- Lifts the upper side of a pool cleaner's flooded body so that it sinks upright. It must displace at least 60 cm³.
- Datum: centre of the first of two posts, on the body's mid-plane; x lengthwise, y up.
- Posts: at (0, 0) and (46, 4), up to 10.4 mm across within 12 mm of the mid-plane.
- One rib from each side points at the float along y = 0, from x = 9 to 37. The rib tips are 22 mm apart.
- Room, 24 mm wide: inside the corners (−31, −22), (63, −22), (63, 5), (68, 26), (25, 21), (−31, 9).
- It must not rattle or turn.
- Chlorinated water to 35 °C, 3 m deep.
- 100,000 a year.

The room is an awkward wedge, so the float is a flat block with six corners that follows it. Its face of about 3,000 mm², times 23 mm, displaces some 69 cm³.

Closed-cell foam is moulded to shape. A hollow float would lose everything through one leak; closed cells lose little. How well they keep their volume at 0.3 bar is to be tested.

Two holes of 10.6 mm slip over the posts, and two posts stop it turning. At 23 mm thick it is 1 mm thicker than the space between the ribs, so each rib presses 0.5 mm into the foam and holds it still without any fastener.

The sides taper by 2 degrees from the middle toward both faces, so the block leaves a mould parted at its middle. The corners are rounded to 3 mm.

CAD program (CadQuery, mm):

```python
"""Float. x and y run as in the brief, but its datum, the first post, is at (60, 54) here; z = 0 is the mid-plane."""

import cadquery as cq

POSTS = [(60, 54), (106, 58), (271, 55), (261, -55)]  # x, y of the posts that locate the body's halves; the first two pass through this float
POST_R = 3.5
POST_WALL = 1.4
FLOAT_OUTLINE, FLOAT_W = [(34, 33), (121, 33), (122, 58), (126, 76), (85, 72), (36, 62)], 23


def foam_block(outline, across, posts):
    plan = cq.Sketch().polygon([*outline, outline[0]]).vertices().fillet(3)
    holes = (
        cq.Workplane("XY")
        .pushPoints(posts)
        .circle(POST_R + POST_WALL + 0.4)
        .extrude(across / 2, taper=-2)
    )
    return (
        cq.Workplane("XY")
        .placeSketch(plan)
        .extrude(across / 2, taper=2)
        .cut(holes)
        .mirror("XY", union=True)
    )


def make_float():
    return foam_block(FLOAT_OUTLINE, FLOAT_W, POSTS[:2])


result = make_float()
```
